- Track for a 1.2 kg radio-controlled vehicle, one each side; 200,000 a year.
- Datum: sprocket axis. The idler's axis is 252 mm ahead and 16 mm lower. Bumps lift the sprocket by up to 9 mm, which brings the two 0.7 mm closer; there is no tensioner.
- Sprocket: radius 40.7, 40 wide, 15 pockets. Each pocket is 2.8 deep, 8.4 long at the mouth and 6.2 at the floor, and reaches 17 mm either side of the middle.
- Idler: radius 24.7 at its rims; between them, radius 22.2 out to 17 mm either side.
- Both wheels have a middle groove 11.5 wide and at least 8.9 deep.
- Drive: 0.75 N m at the sprocket when stalled; 750 rpm running.
- Must stay on while the vehicle turns on the spot.
- Hard floors, packed earth, damp grass.
- Fitted by hand.

With no tensioner, the belt has to make its own tension. A corded belt can't stretch, so this is plain natural rubber at 70 Shore A, compression moulded endless.

It is 3.5 mm thick and 709 mm long at its bending line, for a path of 719.7. That 1.5% stretch pulls about 12 N. Length tolerance changes the pull a good deal, so belts are sorted into pairs.

Forty-one teeth give a fitted pitch of 17.55 mm against the sprocket's 17.59. Each tooth is 32 mm wide, 2.5 high and 5.6 long where it leaves the band, so it drops into the pockets with play. A lug in the middle of each tooth stands 7 mm high and runs in the wheels' grooves, which resists the sideways scrub of a turn.

The tread's cross grooves are 1.5 mm deep and lie between the teeth, so the band bends where it is thinnest. They are stepped across the width. The mould's segments draw outward from them.

The part in FreeCAD (millimetres):

```python
"""Belt."""

import math
import FreeCAD as App
import Part
from FreeCAD import Vector


def tan(angle):
    return math.tan(math.radians(angle))


def polar(start, length, angle):
    return Vector(start[0] + length * math.cos(math.radians(angle)), start[1] + length * math.sin(math.radians(angle)), 0)


def bearing(start, end):
    return math.degrees(math.atan2(end[1] - start[1], end[0] - start[0]))


WHEELBASE = 252
AXLE = (0, 42.5)
FRONT_AXLE = (-WHEELBASE, 26.5)
BELT_W, BELT_T = 42, 3.5
BELT_TEETH = 41  # their pitch is 17.6 when it is fitted, as is the sprocket's
BELT_NEUTRAL = 1.3  # the cordless band with its grooves and teeth bends about this line, outside the inner face
TOOTH_BASE, TOOTH_TIP, TOOTH_H, TOOTH_W = 6, 4, 2.5, 32
LUG_H, LUG_W, LUG_TIP_W, LUG_TIP = 7, 10, 7, 2.5
TREAD_DEPTH, TREAD_GROOVE, TREAD_DRAFT, TREAD_STEP, TREAD_MIDDLE = 1.5, 2.6, 24, 2.5, 20
BELT_SLOPE = bearing(FRONT_AXLE, AXLE)


def polygon(points):
    return Part.makePolygon(points + points[:1])


def belt_loop(inset):
    """The edges of the belt's outline, x and y, inset from its outer face."""
    rear_r, front_r, top = AXLE[1] - inset, FRONT_AXLE[1] - inset, 90 + 2 * BELT_SLOPE
    return [
        Part.Arc(polar(AXLE, rear_r, -90), polar(AXLE, rear_r, BELT_SLOPE), polar(AXLE, rear_r, top)).toShape(),
        Part.LineSegment(polar(AXLE, rear_r, top), polar(FRONT_AXLE, front_r, top)).toShape(),
        Part.Arc(polar(FRONT_AXLE, front_r, top), polar(FRONT_AXLE, front_r, 180 + BELT_SLOPE), polar(FRONT_AXLE, front_r, -90)).toShape(),
        Part.LineSegment(polar(FRONT_AXLE, front_r, -90), polar(AXLE, rear_r, -90)).toShape(),
    ]


def belt_stations(phase=0):
    """Places at each pitch on the belt's inner face: x along the belt, y inward, z across."""
    line = belt_loop(BELT_T - BELT_NEUTRAL)
    length = sum(edge.Length for edge in line)
    start = math.radians(90 + BELT_SLOPE) * (AXLE[1] - BELT_T + BELT_NEUTRAL)
    stations = []
    for k in range(BELT_TEETH):
        distance = (start + (k + phase) * length / BELT_TEETH) % length
        for edge in line:
            if distance <= edge.Length:
                break
            distance -= edge.Length
        parameter = edge.getParameterByLength(distance)
        turn = App.Rotation(Vector(0, 0, 1), bearing((0, 0), edge.tangentAt(parameter)))
        stations.append(App.Placement(edge.valueAt(parameter) + turn.multVec(Vector(0, BELT_NEUTRAL, 0)), turn))
    return stations


def make_belt():
    """As moulded, before the wheels stretch it. It lies in the plane of x and y, with y up and the sprocket's axis at (0, 42.5); z runs across it."""
    profile = [(-TOOTH_BASE / 2, -0.6), (TOOTH_BASE / 2, -0.6), (TOOTH_TIP / 2, TOOTH_H), (-TOOTH_TIP / 2, TOOTH_H)]
    tooth = Part.Face(polygon([Vector(x, y, -TOOTH_W / 2) for x, y in profile])).extrude(Vector(0, 0, TOOTH_W))
    sections = []
    for y, length, width in ((TOOTH_H, TOOTH_TIP, LUG_W), (LUG_H, LUG_TIP, LUG_TIP_W)):
        corners = [(-1, -1), (1, -1), (1, 1), (-1, 1)]
        sections.append(polygon([Vector(i * length / 2, y, j * width / 2) for i, j in corners]))
    tooth = tooth.fuse(Part.makeLoft(sections, True))

    edge = [(TREAD_STEP / 2, -BELT_W), (TREAD_STEP / 2, -TREAD_MIDDLE / 2 - TREAD_STEP), (-TREAD_STEP / 2, -TREAD_MIDDLE / 2)]
    edge += [(x, -z) for x, z in edge[::-1]]
    sections = []
    for rise in (0, BELT_T):
        half_w = TREAD_GROOVE / 2 + rise * tan(TREAD_DRAFT)
        y = -(BELT_T - TREAD_DEPTH + rise)
        sections.append(polygon([Vector(x + half_w, y, z) for x, z in edge] + [Vector(x - half_w, y, z) for x, z in edge[::-1]]))
    groove = Part.makeLoft(sections, True, True)

    teeth, grooves = belt_stations(), belt_stations(0.5)
    outside, inside = [Part.Face(Part.Wire(belt_loop(inset))).extrude(Vector(0, 0, BELT_W)) for inset in (0, BELT_T)]
    belt = outside.cut(inside).translated(Vector(0, 0, -BELT_W / 2))
    belt = belt.fuse([tooth.transformed(place.toMatrix()) for place in teeth])
    return belt.cut([groove.transformed(place.toMatrix()) for place in grooves])


result = make_belt()
Part.show(result)
```
